A drone arm is released by pulling a spring-loaded cross pin inward, with a finger on each end of it. This is the grip on one end.

Datum: the pin's axis and end face.
- Pin: 4 mm, with an M2 thread in its end, taking an M2 x 8 cap screw.
- The pin's end stands 1.2 mm out from the side of its housing, which has a 4.1 mm slot. The pin slides 5 mm along it.
- A plate lies 6 mm above the pin's axis.
- Pull: up to 9 N, shared by two grips.
- Must work with cold or gloved fingers, and not snag propeller bags.
- Wet and sandy use.
- 3,600 a year.

With about 4.5 N a finger, size matters more than strength. The knob is 8.5 mm across and 8 mm long, which leaves 1.75 mm under the plate. A shallow groove, 1 mm wide, runs round the middle, and the rims are broken 0.3 mm so that they don't snag.

It is turned from 6061 bar and anodised: every feature is round and on one axis. A 4.1 mm pocket, 1 mm deep, centres it on the pin, so the finger's side load goes into the pin and not into the M2 screw. That depth leaves 0.2 mm between the knob and the housing, enough to slide freely while the two knobs keep the pin central. The screw head sits in a 4.2 mm counterbore, 2.2 mm deep, below the outer face.

The model, in OpenSCAD:

```openscad
// Lock knob. Z runs outward along the pin's axis from the knob's inner face; the pin's end face lies at z = 1, on the pocket's floor.

$fn = 96;

EDGE_BREAK = 0.3;
CLEAR = 2.2;
LOCK_SLOT_W = 4.1;
KNOB_D = 8.5;
KNOB_L = 8;
KNOB_PILOT = 1;
KNOB_GROOVE_W = 1;
KNOB_GROOVE_DEPTH = 0.6;
SMALL_SINK_D = 4.2;
KNOB_SINK = 2.2;
eps = 0.01;

module knob_body() {
    rotate_extrude()
        difference() {
            polygon([
                [0, 0],
                [KNOB_D / 2 - EDGE_BREAK, 0],
                [KNOB_D / 2, EDGE_BREAK],
                [KNOB_D / 2, KNOB_L - EDGE_BREAK],
                [KNOB_D / 2 - EDGE_BREAK, KNOB_L],
                [0, KNOB_L]
            ]);
            translate([KNOB_D / 2, KNOB_L / 2])
                square([2 * KNOB_GROOVE_DEPTH, KNOB_GROOVE_W], center = true);
        }
}

module knob() {
    difference() {
        knob_body();
        translate([0, 0, -eps])
            cylinder(d = CLEAR, h = KNOB_L + 2 * eps);
        translate([0, 0, KNOB_L - KNOB_SINK])
            cylinder(d = SMALL_SINK_D, h = KNOB_SINK + eps);
        translate([0, 0, -eps])
            cylinder(d = LOCK_SLOT_W, h = KNOB_PILOT + eps);
    }
}

knob();
```
